Design the free end of the wrist closure for a left rehabilitation glove, the piece that the user pulls and presses down. Often that is a one-handed job.

Measure on the glove's wrap, its lowest cloth: round the hand from the edge of the flat back on the little finger's side and square to that edge, and forward along it from the wrist line. The edge flares outward by 16 degrees. The middle of the strap's cloth lies 4 mm above the wrap's. The strap is sewn on top of a wrist band that ends 24 mm round and lies there between 4 mm behind the line and 32 mm ahead of it; at the edge of the flat back its front is 22 mm ahead. A hook patch, 14 x 22 mm, goes under the strap's end, 2 mm above the wrap, from 37 to 50 mm round and centred 51 mm forward. As the strap is pulled 35 to 70 mm tighter, it must grip the looped cloth of the palm flap that the band starts from or, beyond it, the band's own looped face. Next to skin, indoors, 50,000 a year.

The seam on the band lies near the wrist line and the hook patch 51 mm ahead of it, so the strap slants forward as it goes round the hand's side. It is one die-cut blank of 2 mm faced neoprene, which bends round that side without a crease.

The root is a slanting edge 40 mm long, and all but its front 9 mm lies on the band's end. The pull therefore spreads over a long seam. From there the strap narrows to a blunt tip, 11 mm wide and 55 mm round the hand. The tip reaches over 5 mm beyond the hook patch, which leaves an edge without hooks to lift it by.

Over the patch the strap stays wider than its 22 mm, so no hooks stand out at the sides to scratch the skin. Both long edges are smooth curves, with no inner corners to tear from.

CAD program (FreeCAD, mm):

```python
"""Left strap. The origin is the middle of the flat back on the wrist line, halfway through the strap's cloth.
X runs to the fingers and Z out of the back of the hand; the little finger's side begins at Y = 29, and its edge flares from there by 16 degrees."""

import math
import FreeCAD as App
import Part
from FreeCAD import Vector

FAR = 400  # beyond any blank
CLOTH = 2
WRIST_HALF = 29
FLARE = 16
HAND_DEEP = 42  # from the back to the outer palm flap
LITTLE_SIDE = ((12, 65), 7, (17, 50), 2)  # (radius, angle) or a flat, on the way round to the palm
LIFT = 2 * CLOTH  # the strap, above the wrap


def along(profile, s):
    """The place s mm along a profile of (length, angle) steps, which starts along X and curls toward -Z."""
    place = App.Placement()
    for length, angle in profile:
        part = min(s, length)
        if angle and part > 0:
            radius = length / math.radians(angle)
            turn = angle * part / length
            a = math.radians(turn)
            place = place * App.Placement(Vector(radius * math.sin(a), 0, -radius * (1 - math.cos(a))),
                                          App.Rotation(Vector(0, 1, 0), turn))
        else:
            place = place * App.Placement(Vector(part, 0, 0), App.Rotation())
        s -= part
    return place * App.Placement(Vector(s, 0, 0), App.Rotation())


def round_hand(lift=0):
    """The profile from the back of the hand round the little finger's side to the palm, for cloth that lies lift above the wrap."""
    profile = [(step[0] * math.radians(step[1]), step[1]) if isinstance(step, tuple) else (step, 0) for step in LITTLE_SIDE]
    rest = 180 - sum(angle for _, angle in profile)
    depth = along(profile, sum(length for length, _ in profile)).Base.z
    radius = (HAND_DEEP + depth) / (1 - math.cos(math.radians(rest)))
    return [(length + lift * math.radians(angle), angle) for length, angle in profile + [(radius * math.radians(rest), rest)]]


def spot(s, t):
    """The point of the blank that lies s round the side of the wrap and t along it."""
    grown, run = s, 0
    for length, angle in round_hand():
        grown += LIFT * math.radians(angle) * min(max((s - run) / length, 0), 1)
        run += length
    return Vector(grown, -t, 0)


def strap_pattern():
    """The strap's free end, which slants forward round the little finger's side and hooks on the flap that the band starts from: so the two make a loop round the wrist."""
    front = [spot(s, t) for s, t in [(-3, 30), (17, 47), (31, 62), (41, 68), (50, 65), (55, 57)]]
    back = [spot(s, t) for s, t in [(55, 46), (49, 34), (38, 23), (28, 12), (19, 0)]]
    front_curve, back_curve = Part.BSplineCurve(), Part.BSplineCurve()
    front_curve.interpolate(front)
    back_curve.interpolate(back)
    return Part.Face(Part.Wire([
        front_curve.toShape(),
        Part.makeLine(front[-1], back[0]),
        back_curve.toShape(),
        Part.makeLine(back[-1], front[0]),
    ]))


def rib(blank, x, place):
    """The cloth's cross-section at x, laid at its place on the hand."""
    ys = [v.Y for v in blank.Vertexes if abs(v.X - x) < 1e-5]
    if not ys:
        ys = [v.Y for v in blank.common(Part.makeLine(Vector(x, -FAR, 0), Vector(x, FAR, 0))).Vertexes]
    low, high, half = min(ys), max(ys), CLOTH / 2
    corners = [(low, -half), (high, -half), (high, half), (low, half), (low, -half)]
    return Part.makePolygon([place.multVec(Vector(0, y, z)) for y, z in corners])


def draped(blank, profile):
    """A cut blank laid into shape. What lies before the first bend stays flat."""
    sheet = blank.translated(Vector(0, 0, -CLOTH / 2)).extrude(Vector(0, 0, CLOTH))
    tip = max(v.X for v in blank.Vertexes)
    solids, s = [], -FAR
    for length, angle in [(FAR, 0)] + profile:
        if angle:
            end = min(s + length, tip)
            count = 6 + round(angle * (end - s) / length / 15)
            xs = [s + (end - s) * k / count for k in range(count + 1)]
            solids.append(Part.makeLoft([rib(blank, x, along(profile, x)) for x in xs], True, False, False, 8))
        else:
            zone = Part.makeBox(length, 2 * FAR, 4 * CLOTH, Vector(s, -FAR, -2 * CLOTH))
            place = along(profile, s) * App.Placement(Vector(-s, 0, 0), App.Rotation())
            solids += [solid.transformed(place.toMatrix()) for solid in sheet.common(zone).Solids]
        s += length
    return solids[0].multiFuse(solids[1:], 1e-4).removeSplitter()


# Where the back of the hand ends and the little finger's side begins
shoulder = App.Placement(Vector(0, WRIST_HALF, 0), App.Rotation(Vector(0, 0, 1), 90 + FLARE))

result = draped(strap_pattern(), round_hand(LIFT)).transformed(shoulder.toMatrix())
Part.show(result)
```
